A hand-cranked steel screw, Tr20x4 left-hand, drives a breaker truck 200 mm into its panel. This part takes the screw's thrust to the truck. Millimetres from the screw's axis, and back from the cross plate's rear face, the seat.
- Plate: 26 hole for the screw, M6 threads 24 to either side. Free height below the axis: 17.
- Travel starts with a shoulder on the screw, 24 across, against the part's front face, level with the seat. A collar on the screw must meet the part's rear end, 40 behind the seat, after 200 of travel.
- A lock tooth, 4.76 thick, drops into the screw from above, 24.65 to 36.65 behind. A blocking bolt of 8 enters from the left at 31.65. The part backs both against 25 N m.
- So that the screw's slots face them at the shoulder's stop, a thread groove crosses the right side 3.65 behind the seat.
- Thrust: 1 kN in use; 8.4 kN, estimated, if forced. Racking in pulls the part off its seat.
- 1,500 yearly.

Steel turning under load in steel would gall, so the nut is CuSn12 bronze. It is milled from bar to a flange and a 30 mm barrel, then threaded on the lathe.

The 40 mm length sets the stop and gives nearly nine turns of thread. At 8.4 kN they bear with about 9 MPa, and with 1 MPa in normal use. Both mouths are countersunk 2.5 mm, past the thread's root, so it starts without a feather edge.

Racking in pulls on the two M6 screws, 4.2 kN each. They act 9 mm outside the barrel, which bends the 10 mm flange with about 70 MPa. At 31.75 mm high it fits the room below the axis.

The barrel also backs the locks. A slot of 5.56 mm, open to the rear, guides the tooth with 0.4 mm a side. An 8.5 mm cross hole takes the bolt: 25 N m at 7 mm radius is 3.6 kN across it, and whether the wall stands that is to be tested.

The part in FreeCAD (millimetres):

```python
"""Racking nut. z counts back from the seat; x points right and y down."""

from math import radians, tan
import FreeCAD as App
import Part
from FreeCAD import Vector

T_CROSS = 6.35
CLEAR = {3: 3.4, 4: 4.5, 5: 5.5, 6: 6.6, 8: 9, 10: 11, 12: 13}
RACK = (91, 28)
RACK_D = 20
RACK_LEAD = 4
RACK_THREAD = 90
RACK_NUT_ROOT = 20.5
RACK_GROOVE = RACK_LEAD / 2 + 0.15
RACK_BOLT = 24
RACK_NUT = 40
CHASSIS_Y = (78, 530)
CROSS_BACK = CHASSIS_Y[0] + T_CROSS
RACK_NUT_FLANGE, RACK_SINK, RACK_NUT_PHASE = 10, 2.5, (RACK_THREAD + RACK_LEAD / 2 - CROSS_BACK) % RACK_LEAD
RACK_TOOTH = (109, 121)
RACK_SLOT = 5.556
RACK_SLOT_END = RACK_TOOTH[0] - CROSS_BACK - 1
MAGNET = (116, RACK[1])
MAGNET_SLOT_W = 8.5


def window(width, height, thickness, radius):
    """A plate centred on the z axis, with rounded corners."""
    plate = Part.makeBox(width, height, thickness, Vector(-width / 2, -height / 2, 0))
    return plate.makeFillet(radius, [e for e in plate.Edges if e.BoundBox.ZLength > thickness / 2])


def fit_bore(diameter, start, end, lead):
    """A reamed or bored hole along z, with a lead-in at both mouths."""
    radius = diameter / 2
    section = [(0, start), (radius + lead, start), (radius, start + lead), (radius, end - lead), (radius + lead, end), (0, end)]
    points = [Vector(0, r, z) for r, z in section]
    face = Part.Face(Part.makePolygon(points + points[:1]))
    return face.revolve(Vector(0, 0, 0), Vector(0, 0, 1), 360)


def thread(root, crest, width, height):
    """A trapezoidal groove, 30 degrees, left-handed; width is taken on the pitch line."""
    line, way = (RACK_D - RACK_LEAD / 2) / 2, 1 if crest > root else -1
    halves = [(radius, width / 2 + way * (radius - line) * tan(radians(15))) for radius in (root, crest)]
    points = [Vector(radius, 0, half) for radius, half in halves]
    points += [Vector(radius, 0, -half) for radius, half in halves[::-1]]
    profile = Part.makePolygon(points + points[:1])
    helix = Part.Wire(Part.makeLongHelix(RACK_LEAD, height, line, 0, True))
    return helix.makePipeShell([profile], True, True)


groove = thread(RACK_NUT_ROOT / 2, RACK_D / 2 - 2.3, RACK_GROOVE, RACK_NUT + 2 * RACK_LEAD)
groove.translate(Vector(0, 0, RACK_NUT_PHASE - 2 * RACK_LEAD))

nut = window(2 * RACK_BOLT + 15.5, 31.75, RACK_NUT_FLANGE, 3)
nut = nut.fuse(Part.makeCylinder(30 / 2, RACK_NUT)).removeSplitter()
nut = nut.cut(fit_bore(RACK_D - RACK_LEAD, 0, RACK_NUT, RACK_SINK))
for x in (-RACK_BOLT, RACK_BOLT):
    nut = nut.cut(Part.makeCylinder(CLEAR[6] / 2, RACK_NUT_FLANGE, Vector(x, 0, 0)))
nut = nut.cut(groove)

# guides the lock's tooth
nut = nut.cut(Part.makeBox(RACK_SLOT, RACK_D, RACK_NUT, Vector(-RACK_SLOT / 2, -RACK_D, RACK_SLOT_END)))

# backs the blocking magnet's bolt
nut = nut.cut(Part.makeCylinder(MAGNET_SLOT_W / 2, RACK_D, Vector(-RACK_D, 0, MAGNET[0] - CROSS_BACK), Vector(1, 0, 0)))

result = nut
Part.show(result)
```
